Each rear wheel of our pool cleaner needs an arm that carries it from the body and closes its open, toothed back (radius 77.5). 120,000 a year, left and right together.

Datum: the rear axle's axis; x from the cleaner's middle, y forward. The wheel's two bearings, 15 bore, sit at x 57.5 to 64.5 and 71 to 78. A push-in clip enters the axle from x 57.5: two prongs 5.4 wide, 8.8 across, with barbs 10.6 across that catch at x 61.

The body offers a lug with its face at x 96, its end at y 29 and z ±21. It also has a round sleeve of radius 16.6 at y 71, out to x 107.9, and a pilot hole for a 4.2 screw at y 47.5. The sleeve's front runs into the body's wall, whose back stands at y 87.

The wheel's rim ends at x 75 and the front tire starts at x 114.5. Ahead of y 54 a cover's inside stands at x 108.4.

Load: 100 N upward at x 62.5. Sun and pool water.

A 100 N knock on the wheel is the sizing case, and a single screw shouldn't carry it. So an eye fits over the body's sleeve with 0.05 of play, and two jaws take the lug's end from above and below. The jaws sit 35 from the eye, so they carry 100 × 71 / 35 = 203 N and the eye about 100 N. The screw pulls the arm against the lug's face, which also keeps the overhung wheel from tipping it.

The axle is moulded on: 14.97 in diameter, with a 17 shoulder for the bearing at x 71 to 78. At that shoulder the moment is 100 × 15.5 N·mm, about 6 MPa with the clip's cross-shaped bore taken out.

A dished disc of radius 77 covers the gears, 4 from the wheel's rim. The arm ends at y 54, and ahead of that the lug hides the teeth only within z ±21. A disc that ended there too would leave about 30° of them open above the lug and below it, so it runs on to its full radius, from z 23 outward on both sides. That is just outside the tongue, which reaches z ±22, so the mould still opens along the axle. A wall at y 54 shuts the arm's hollow, whose mouth, about 20 by 20 on each side of the lug, would let a finger in to the teeth. Walls are 2.5, with ribs behind the axle.

The piece is symmetrical above and below the axle, so turned over it fits the other side, and one mould serves both. It is ASA for the sun, drawn along the axle, with two side cores for the clip's windows.

The model, in CadQuery:

```python
"""Rear support. Its origin lies on the rear axle at the cleaner's middle; turned over, it fits the left side."""

import cadquery as cq
from math import cos, radians, tan

TIRE_R = 101.5
AXLE_Z = TIRE_R
REAR_X = 62.5
WHEELBASE = 142
WALL = 2.5  # of the mouldings
DRAFT = 0.6  # degrees
FAR = 160  # cuts and side cores run out to here
WHEEL_BEARING = (15, 28, 7)  # 6902: bore, outside, width
WHEEL_BEARING_Z = (-15.5, -2)
SLIP = 0.015
AXLE_R, AXLE_END, AXLE_SHOULDER = WHEEL_BEARING[0] / 2 - SLIP, 5, 17  # takes a 6902
AXLE_BORE = (9.2, 5.6, 4.4)  # a cross: its span, the arm that takes the clip's prongs, and the arm that is too narrow for them
CATCH_Z, CATCH_W = (-2.5, 1.5), 5.6  # windows for the clip, under the bearing at the axle's tip, where the axle is hardly bent
TRANSFER = (-WHEELBASE / 2, AXLE_Z)
SLEEVE_R = 16.5
WING_Y = -55
LUG_X, LUG_HALF, LUG_Y = 96, 21, -113  # carry the rear supports
SUPPORT_SCREW = (-94.5, AXLE_Z)
SUPPORT_SCREW_X = 99.5
SCREW_D = 4.2
SUPPORT_FRONT, SUPPORT_END = -88, -184
ARM_ROOT_HALF, ARM_END_HALF, ARM_X = 45, 25, (107.5, 98.3)
DISC_R, DISC_X = 77, (79, 90)
TONGUE_Y, TONGUE_HALF = (SUPPORT_FRONT + WHEELBASE - 1, WING_Y + WHEELBASE - 0.2), LUG_HALF + 1
JAW_X, JAW_L, JAW_T, JAW_PLAY = 84, 14, 2.4, 0.05  # two jaws take the lug's end from above and below


def corners(points, grow):
    """Each corner (u, v) or (u, v, radius), moved outward by grow: where it starts, its middle and its end. Only outer corners are rounded."""
    flat = [cq.Vector(p[0], p[1]) for p in points]
    way = 1 if sum(a.cross(b).z for a, b in zip(flat, flat[1:] + flat[:1])) > 0 else -1
    found = []
    for k, point in enumerate(points):
        come, go = (flat[k] - flat[k - 1]).normalized(), (flat[(k + 1) % len(flat)] - flat[k]).normalized()
        normals = cq.Vector(come.y + go.y, -come.x - go.x) * way
        at = flat[k] + normals * (grow / (1 + come.dot(go)))
        radius = point[2] + grow if len(point) > 2 and point[2] else 0
        if radius <= 0:
            found.append((at, None, at))
            continue
        turn = come.getAngle(go)
        inward, reach = (go - come).normalized(), radius * tan(turn / 2)
        found.append((at - come * reach, at + inward * (radius / cos(turn / 2) - radius), at + go * reach))
    return found


def outline(points, grow=0.0, z=0.0, plane="XY"):
    """The closed line through those corners."""
    found = corners(points, grow)
    last = found[-1][2]
    line = cq.Workplane(plane).workplane(offset=z).moveTo(last.x, last.y)
    for start, middle, end in found:
        line = line.lineTo(start.x, start.y)
        if middle is not None:
            line = line.threePointArc(middle, end)
    return line.close()


def drafted(points, start, end, plane="YZ", grow=0.0, angle=DRAFT):
    """An extrusion that is true to size at start and narrows toward end."""
    if angle < 0:  # drawn from its wide end
        return drafted(points, end, start, plane, grow + abs(end - start) * tan(radians(-angle)), -angle)
    return outline(points, grow, start, plane).extrude(end - start, taper=angle)


def peg(radius, start, end, at=(0, 0), angle=0.0):
    """A round along X, true to size at start, that narrows by angle toward end."""
    length, base, way = abs(end - start), cq.Vector(start, *at), cq.Vector(1 if end > start else -1, 0, 0)
    if angle:
        return cq.Workplane(obj=cq.Solid.makeCone(radius, radius - length * tan(radians(angle)), length, base, way))
    return cq.Workplane(obj=cq.Solid.makeCylinder(radius, length, base, way))


def turned(points):
    """A section of (radius, height) corners, revolved about the X axis."""
    return outline(points, plane="YX").revolve(360, (0, 0, 0), (0, 1, 0))


def oblong(u, v, radius=0):
    return [(u[0], v[0], radius), (u[1], v[0], radius), (u[1], v[1], radius), (u[0], v[1], radius)]


def axle_bore(tip, end):
    """The clip's prongs go into this cross only where they will meet their windows. Its mouth is flared."""
    span, wide, narrow = (size / 2 for size in AXLE_BORE)
    upright = drafted(oblong((-wide, wide), (-span, span), 1.5), tip - 0.5, end)
    level = drafted(oblong((-span, span), (-narrow, narrow), 1.2), tip - 0.5, end)
    return upright.union(level).union(peg(span + 1.3, tip - 1, tip + 3.5, angle=30))


def support_body(inset):
    """Disc and arm of a right-hand support, about the rear axle."""
    front, end = SUPPORT_FRONT + WHEELBASE, SUPPORT_END + WHEELBASE
    rim = DISC_X[0] - bool(inset)
    disc = turned([(0, rim), (DISC_R - inset, rim), (DISC_R - inset - 0.2, DISC_X[0] + 2.8 - inset * 0.98, 0 if inset else 1.5),
        (16, DISC_X[1] - inset, 100), (0, DISC_X[1] - inset)])
    side = [(front + 9, ARM_ROOT_HALF + 2), (end, ARM_END_HALF + 1, 7), (end, -ARM_END_HALF - 1, 7), (front + 9, -ARM_ROOT_HALF - 2)]
    plan = [(0, FAR), (ARM_X[0], FAR), (ARM_X[0] - 0.2, 15, 350), (ARM_X[1] - 0.5, end - 3), (0, end - 3)]
    arm = drafted(side, DISC_X[0] + 1.5 - inset, ARM_X[0] + 1, grow=-inset, angle=3).intersect(outline(plan, -inset, -FAR).extrude(2 * FAR))
    if not inset:
        arm = (
            arm.edges()
            .filter(lambda edge: edge.BoundingBox().xmin > ARM_X[1] - 3 and edge.Center().y < front + 8.5)
            .filter(lambda edge: edge.BoundingBox().zlen <= (40 if edge.Center().y > end + 3 else 2 * ARM_END_HALF))
            .fillet(2.4)
        )
    # The arm ends in a wall, and the disc runs on ahead of it
    return disc.union(arm.intersect(
        drafted(oblong((-FAR, front + 0.2), (-FAR, FAR)), DISC_X[0] - 2, FAR, grow=-WALL * (inset == WALL))))


eye, front = (TRANSFER[0] + WHEELBASE, 0), SUPPORT_FRONT + WHEELBASE
tip, shoulder = REAR_X - AXLE_END, REAR_X - WHEEL_BEARING_Z[0]
tongue, screw, lug_end = oblong(TONGUE_Y, (-TONGUE_HALF, TONGUE_HALF)), (SUPPORT_SCREW[0] + WHEELBASE, 0), LUG_Y + WHEELBASE
body, within = support_body(0), support_body(1)

part = body.cut(support_body(WALL))
# Room for the lug, through disc and front wall; it tapers, so that the mould can part between the disc's edges and the tongue
part = part.cut(drafted(oblong((front - 6, FAR), (-TONGUE_HALF - 1.5, TONGUE_HALF + 1.5)), DISC_X[0] - 2, ARM_X[0] - WALL + 0.1, angle=6))

# Tongue, with an eye for the sleeve on the body's lug, and two ribs that bear on the lug
part = part.union(drafted(tongue, LUG_X, ARM_X[0] - 0.1))
for way in (-1, 1):
    rib = oblong((front - 28, front), (way * (TONGUE_HALF - 2.2), way * (TONGUE_HALF - 0.2)))
    part = part.union(drafted(rib, ARM_X[0], LUG_X - 0.2).intersect(within))
part = part.union(peg(SLEEVE_R + 2.3, ARM_X[0], LUG_X, eye, DRAFT).intersect(within))
part = part.cut(
    drafted(oblong((front - 4, TONGUE_Y[1]), (-TONGUE_HALF, TONGUE_HALF)), LUG_X - 0.5, ARM_X[0] - WALL, grow=-2.2)
    .cut(peg(SLEEVE_R + 2.3, ARM_X[0], LUG_X - 1, eye, DRAFT))
)
part = part.cut(peg(SLEEVE_R + 0.15 + JAW_PLAY, LUG_X - 0.5, ARM_X[0] + 1, eye, DRAFT))
part = part.cut(drafted(oblong((eye[0], FAR), (-10.5, 10.5)), LUG_X - 0.5, FAR))

# Jaws on a bulkhead hold the lug's end, so that the wheel's load doesn't shear the screw
jaw = LUG_HALF + JAW_PLAY - (ARM_X[0] - LUG_X) * tan(radians(DRAFT))
walls = [oblong((lug_end - JAW_T, lug_end - 0.2), (-40, 40)),
    *(oblong((lug_end - 1, lug_end + JAW_L), (way * jaw, way * (jaw + JAW_T))) for way in (-1, 1))]
for wall in walls:
    part = part.union(drafted(wall, ARM_X[0], JAW_X).intersect(within))
part = part.cut(drafted(oblong((lug_end, lug_end + JAW_L + 1), (-LUG_HALF, LUG_HALF)), JAW_X + 1.5, JAW_X - 0.1, angle=-30))

# Axle, on ribs
radius = AXLE_R
axle = turned([(0, tip), (radius - 0.6, tip), (radius, tip + 0.6), (radius, shoulder), (AXLE_SHOULDER / 2, shoulder),
    (AXLE_SHOULDER / 2 + 0.3, ARM_X[0]), (0, ARM_X[0])])
part = part.union(axle.intersect(body.union(cq.Workplane("XY").box(DISC_X[1], 40, 40, centered=(False, True, True)))))
for rib in (oblong((-1, 1), (-40, 40)), oblong((-50, lug_end - 1), (-1, 1))):
    part = part.union(drafted(rib, ARM_X[0], DISC_X[0] + 5).intersect(within))

# Counterbored boss for the screw, on a low rib
part = part.union(drafted(oblong((lug_end - 2, screw[0]), (-0.95, 0.95)), ARM_X[0], LUG_X).intersect(within))
part = part.union(peg(6.4, ARM_X[0], LUG_X, screw, DRAFT).intersect(within))
part = part.cut(peg(4.3, SUPPORT_SCREW_X, FAR, screw, -DRAFT))
part = part.cut(peg(SCREW_D / 2 + 0.2, LUG_X - 1, FAR, screw))

part = part.cut(axle_bore(tip, ARM_X[0] - 6))
window = oblong([REAR_X - z for z in CATCH_Z[::-1]], (-CATCH_W / 2 - 0.1, CATCH_W / 2 + 0.1))
for way in (-1, 1):
    part = part.cut(drafted(window, 0, way * 9, "XY", angle=-DRAFT))

result = part
```
